Design the sprung arm that carries a drive wheel. Datum is the wheel's axle; the robot drives forwards.

- Axle: two bearings 15 × 32 × 9, 5 mm apart. The gearhead's 32 mm pilot, 3 mm long, enters the same bore from inboard; four M5 screws on a 40 mm square pass through to it.
- Pivot: 135 mm ahead, 7.5 below, on two flanged bushes, 14 mm outside, each 11 mm deep.
- Spring: 28 mm outside, seated 55 ahead and 2.5 below, round a buffer with a 10 mm M6 stud.
- Frame: its underside is 7.5 mm above the axle ahead of the spring. The arm must stop against it at 7 degrees of droop.

Loads at full rise: 200 N at a tyre 38 mm outboard of the arm's middle, 282 N from the spring, 8 N m of drive torque. Two per robot, left and right; 200 a year.

Bearing bore and pivot bore must be parallel, or the wheel runs skewed. So I mill the arm from 6061-T6 and cut the outline and both H7 bores in one set-up.

The bore's contents set the thickness: 9 + 5 + 9 mm of bearings and gap, plus 3 mm of pilot, makes 26. Every bore runs through and the spring sits at mid-thickness, so one part serves left and right.

The boss is 60 mm square, which leaves 7.25 mm outside the gearhead's screw holes; between them and the bearing bore there are 9.5 mm. Under the spring the arm is about 25 mm deep. Without drive torque, the pivot's 115 N at 80 mm bends it there with 9 N m, about 4 MPa, so stiffness and room for the M6 thread decide the depth.

A nose reaches 29 mm ahead of the pivot. It meets the frame's underside at the end of the droop, so no separate stop is needed.

The model, in CadQuery:

```python
"""Rocker. The origin lies on the axle, in one side face of the arm; -y is ahead and z is up. AXLE_Z, PIVOT_Z and SEAT_Z count from the floor."""

import cadquery as cq

CLEAR = {3: 3.4, 4: 4.5, 5: 5.5, 6: 6.6, 8: 9}
CORE = {3: 2.5, 4: 3.3, 5: 4.2, 6: 5, 8: 6.8, 12: 10.2}
WHEEL_D = 125
AXLE_Z = WHEEL_D / 2
ROCKER_T = 26
ROCKER_BOSS = 30
ROCKER_R = 8
PIVOT_Y = -135
PIVOT_Z = 55
PIVOT_BOSS = 12
BUSH_D = 14
NOSE_L, NOSE_R = 29, 4  # ahead of the pivot; it meets the frame at the end of the droop
SPRING_Y = -55
SEAT_Z = 60
SEAT_END = -100
BUFFER_STUD = 10
BEARING_D = 32
GEAR_BOLTS = 40


def rocker_outline():
    """The sketch's x is the part's y, and its y the height above the axle."""
    b, pivot, seat, nose = ROCKER_BOSS, PIVOT_Z - AXLE_Z, SEAT_Z - AXLE_Z, PIVOT_Y - NOSE_L
    return cq.Workplane("YZ").polyline(
        [(-b, -b), (b, -b), (b, b), (-b, b), (-b, seat), (SEAT_END, seat), (PIVOT_Y, pivot + PIVOT_BOSS), (nose, pivot + PIVOT_BOSS), (nose, pivot + 2),
         (PIVOT_Y - PIVOT_BOSS / 2, pivot - PIVOT_BOSS)]
    ).close()


rocker = (
    rocker_outline()
    .extrude(ROCKER_T)
    .edges("|X and (not <Y)")
    .fillet(ROCKER_R)
    .edges("|X and <Y")
    .fillet(NOSE_R)
)

bores = (
    cq.Workplane("YZ")
    .circle(BEARING_D / 2)  # H7
    .pushPoints([(PIVOT_Y, PIVOT_Z - AXLE_Z)])
    .circle(BUSH_D / 2)  # H7
    .rarray(GEAR_BOLTS, GEAR_BOLTS, 2, 2)
    .circle(CLEAR[5] / 2)
    .extrude(ROCKER_T)
)
rocker = (
    rocker.cut(bores)
    .edges("%CIRCLE")
    .filter(lambda e: round(2 * e.radius(), 1) in (BEARING_D, BUSH_D))
    .chamfer(0.5)
)

spring = (ROCKER_T / 2, SPRING_Y)
rocker = (
    rocker.copyWorkplane(cq.Workplane("XY", origin=(0, 0, SEAT_Z - AXLE_Z)))
    .pushPoints([spring])
    .hole(6, BUFFER_STUD + 2)
    .pushPoints([spring])
    .hole(CORE[6], BUFFER_STUD + 5)
)

result = rocker
```
